The power transistors of a 25 A motor drive must lose their heat to the motor's housing, past a brake that lies between. Datum: brake's top face z = 0, angles about the motor's axis.

- Motor housing: Ø90.9, z = -25 to -20, assembled with heat paste.
- Brake: Ø87.5, z = -20 to 0. M2.5 threads in its top on Ø78 at 0°, 120° and 240°. Its leads come out at 225°, near z = -15.
- Circuit board: Ø104, underside at z = 10, on three 8 mm standoffs screwed into those threads.
- Two gap pads under the board, 11 mm radially by 22 mm, centred at radius 40.25 at 147° and 213°; 5 W/mK, 1.2 mm when squeezed. Socket pins stick down between them, at 180°.
- Spinning code ring: Ø65, up to z = 8.6.

Stay inside Ø104. Air up to 45 °C. We need 1,200 a year.

The heat has to go round the brake, so the part is an upturned cup of 6061: a sleeve over the brake with a ring on top. All its seats are round, so it is turned from bar, then milled from both ends.

The sleeve is 91 mm inside and 96 mm outside and overlaps the motor housing by 4.5 mm. The heat comes down from two lands that, with the gap between them, take up a third of the ring, and in 20 mm it spreads little further. That third of the sleeve, 245 mm², costs up to 0.020 / (167 × 245e-6) = 0.49 K per watt, as much as the two pads, which cost about 0.5. So a thicker wall would help: 5 mm, Ø101 outside, saves up to 0.25 K per watt. Before the part is made, take the transistors' loss at 1 K per watt, add the rise through the board, which lies between them and the pads, and set the sum against what they can stand above the motor housing; if that is too hot, the wall must grow to 5 mm.

Under the standoffs the ring is 2 mm thick, which with 8 mm posts puts the board at z = 10. Only two lands rise to z = 8.8, where they squeeze the pads. A 20 mm gap between them clears the socket's pins. The 67 mm bore clears the code ring by 1 mm. An 8 mm slot in the sleeve's edge lets the brake's leads out at 225°.

The part in build123d (millimetres):

```python
"""Heat sink large."""

import math
from dataclasses import dataclass
from functools import cache
from typing import NamedTuple
from build123d import *

def sin(angle):
    return math.sin(math.radians(angle))


def cos(angle):
    return math.cos(math.radians(angle))


def polar(radius, angle):
    return radius * cos(angle), radius * sin(angle)


BREAK = 0.4  # edges
PITCH = {2: 0.4, 2.5: 0.45, 3: 0.5, 4: 0.7, 5: 0.8, 6: 1, 8: 1.25, 10: 1.5}
CLEAR = {2.5: 2.9, 3: 3.4, 4: 4.5, 5: 5.5, 6: 6.6, 8: 9, 10: 11}
DRILL_POINT = 140


class Bolts(NamedTuple):
    """A bolt circle."""

    count: int
    d: float
    circle: float
    start: float = 0

    @property
    def angles(self):
        return [self.start + k * 360 / self.count for k in range(self.count)]

    @property
    def spots(self):
        return [polar(self.circle / 2, a) for a in self.angles]


ROTOR_BEARING_WIDTH = 7
SHAFT_SEAL_WIDTH = 4
SEAL_SHOULDER = 1.2
WAVE_SPRING_HEIGHT = 1.3  # of 2 free: it only preloads the floating front bearing
BRAKE_PILOT = 2  # the fixed back bearing stands so far into the brake, which clamps its outer ring; it takes the gear's thrust both ways
TAIL_BEARING_WIDTH = 4
BRAKE_HUB_TOP = 4  # over the brake
POST = 8  # board standoffs
SINK_FLANGE = 2  # of the heat sink, under the standoffs
SINK_WALL = 2.5
SINK_SEAT = 5  # on the motor housing, with heat paste
SINK_SLOT = (8, 14)  # for the brake's leads: width, depth
HEAT_PAD = (1.5, 1.2)  # free, squeezed
BOARD_HEIGHT = SINK_FLANGE + POST
LEAD_ANGLE = 225  # where the leads of motor and brake come out


@dataclass(frozen=True)
class Motor:
    """What the joints of one family share behind the gear."""

    name: str
    tube: tuple  # hollow output shaft: outside, bore
    waist: float  # its outside between the lands, if it is too stiff without
    shaft_bore: float
    hub_seat: float  # under wave generator and brake hub
    press: float  # its interference: twice the tolerances of an H6 bore and a seat ground to IT5
    bearing: tuple  # bore, outside
    tail_bearing: float  # between brake hub and output shaft: outside
    rotor_seat: float
    cam_length: float
    plate: float
    stator_front: float  # above the circular spline; the large windings reach round the front bearing's boss
    stator_length: float
    end_turn: float
    back_wall: float
    brake: tuple  # outside, height
    brake_circle: float
    brake_hub: tuple  # across flats, across corners
    output_code: float  # outside of the output's code ring
    motor_code: tuple  # the band of the motor's code ring: inside, outside
    post_circle: float
    sink: float  # bore of the heat sink
    heat_pad: tuple  # width, length
    plug_way: float  # between the sink's two lands, for the pins of the motor's socket
    board: tuple  # outside, hole
    lead_way: float
    bridge_angle: float

    brake_bolts = property(lambda m: Bolts(3, 3, m.brake_circle, 60))
    posts = property(lambda m: Bolts(3, 2.5, m.post_circle))
    brake_grip = property(lambda m: m.brake[1] - 5)
    seal = property(lambda m: m.bearing[0] + 8)
    inner_seal = property(lambda m: m.hub_seat + 2)
    code_seats = property(lambda m: (m.tube[0] - 1, m.brake_hub[0] + 1))  # output, motor
    sink_lands = property(lambda m: -m.post_circle / 4 - 4)  # x at which they end, clear of the standoffs
    # heights above the circular spline
    front_spring = property(lambda m: SHAFT_SEAL_WIDTH + SEAL_SHOULDER)
    front_bearing = property(lambda m: m.front_spring + WAVE_SPRING_HEIGHT)
    stack_front = property(lambda m: m.stator_front + m.end_turn)
    stator_back = property(lambda m: m.stator_front + m.stator_length)
    stack_back = property(lambda m: m.stator_back - m.end_turn)
    floor = property(lambda m: m.stator_back + 1.5)
    back = property(lambda m: m.floor + m.back_wall)
    back_bearing = property(lambda m: m.back + BRAKE_PILOT - ROTOR_BEARING_WIDTH)
    brake_top = property(lambda m: m.back + m.brake[1])
    inner_seal_front = property(lambda m: -1.5 - m.cam_length - SHAFT_SEAL_WIDTH)
    tail_front = property(lambda m: m.brake_top + BRAKE_HUB_TOP - TAIL_BEARING_WIDTH)


LARGE = Motor("large", tube=(25, 21), waist=22.6, shaft_bore=26, hub_seat=33, press=0.06, bearing=(35, 47), tail_bearing=32, rotor_seat=42, cam_length=18, plate=7,
              stator_front=11, stator_length=46, end_turn=6,
              back_wall=10, brake=(88, 20), brake_circle=78, brake_hub=(39, 43), output_code=44, motor_code=(51, 65), post_circle=78, sink=91, heat_pad=(11, 22), plug_way=20,
              board=(104, 21), lead_way=14, bridge_angle=0)


class Holes(NamedTuple):
    """Like holes, drilled against the z of a face."""

    face: Plane
    spots: list
    d: float
    depth: float
    kind: str = "drill"  # drill, flat, ream or tap
    through: bool = False
    sink: float = 0
    fine: float = 0  # pitch, if not coarse

    @property
    def pitch(self):
        return self.fine or PITCH[self.d]

    @property
    def pilot(self):
        """Diameter and depth of the drilling."""
        if self.kind == "tap":
            return round((self.d - self.pitch) * 20) / 20, self.depth + 1.7 * self.pitch
        return (self.d - 0.2, self.depth + 0.7) if self.kind == "ream" else (self.d, self.depth)


def top(z):
    return Plane.XY.offset(z)


def chamfered(corners):
    """(diameter, z) or (diameter, z, chamfer) round a half section, as (radius, z) points."""
    points = []
    for before, here, after in zip([corners[-1], *corners], corners, [*corners[1:], corners[0]]):
        p = Vector(here[0] / 2, here[1])
        if len(here) == 2:
            points.append(p)
        else:
            points += [p + (Vector(q[0] / 2, q[1]) - p).normalized() * here[2] for q in (before, after)]
    return [(p.X, p.Y) for p in points]


def half_section(corners, on=Plane.XY):
    with BuildSketch(Plane(on.location * Plane.XZ.location)) as sketch:
        Polygon(*chamfered(corners), align=None)
    return sketch.sketch


def turned(corners, on=Plane.XY):
    with BuildPart() as body:
        revolve(half_section(corners, on), Axis(on.origin, on.z_dir))
    return body.part


def drills(*groups):
    """What the drills, taps and reamers take away."""
    tools = []
    for h in groups:
        mouth = [(0, 0.5), (h.sink + 1, 0.5), (h.d, (h.d - h.sink) / 2)] if h.sink else [(0, 0.5), (h.d, 0.5)]
        d, depth = h.pilot
        if h.through or h.kind == "flat":
            floor = [(h.d, -h.depth - 0.5 * h.through), (0, -h.depth - 0.5 * h.through)]
        else:
            step = [(h.d, -h.depth), (d, -h.depth)] if d < h.d else []
            floor = [*step, (d, -depth), (0, -depth - d / 2 * cos(DRILL_POINT / 2) / sin(DRILL_POINT / 2))]
        tool = turned(mouth + floor).solid()
        tools += [tool.moved(h.face.location * Pos(*spot)) for spot in h.spots]
    return tools


def heat_sink_section(m):
    """z is 0 on the brake's top."""
    bore, outside, foot, land = m.motor_code[1] + 2, m.sink + 2 * SINK_WALL, 0.5 - SINK_SEAT - m.brake[1], BOARD_HEIGHT - HEAT_PAD[1]
    return [(m.sink, foot, BREAK), (outside, foot, BREAK), (outside, land, BREAK), (bore, land, BREAK), (bore, 0, BREAK), (m.sink, 0)]


def heat_sink_holes(m):
    return [Holes(top(SINK_FLANGE), m.posts.spots, CLEAR[m.posts.d], SINK_FLANGE, through=True)]


@cache
def make_heat_sink(m):
    """Leads the heat of the drive's bridge from two lands under the board, past the brake, to the motor housing."""
    section, (slot, depth) = heat_sink_section(m), SINK_SLOT
    with BuildPart() as sink:
        revolve(half_section(section), Axis.Z)
        with BuildSketch(top(SINK_FLANGE)):
            Rectangle(2 * m.sink, m.plug_way)
            with Locations((m.sink_lands, 0)):
                Rectangle(2 * m.sink, 2 * m.sink, align=(Align.MIN, Align.CENTER))
        extrude(amount=POST, mode=Mode.SUBTRACT)
        with BuildSketch(top(section[0][1])):
            with PolarLocations(m.sink / 2, 1, LEAD_ANGLE):
                Rectangle(4 * SINK_WALL, slot)
        extrude(amount=depth, mode=Mode.SUBTRACT)
        add(drills(*heat_sink_holes(m)), mode=Mode.SUBTRACT)
    return sink.part


result = make_heat_sink(LARGE)
```
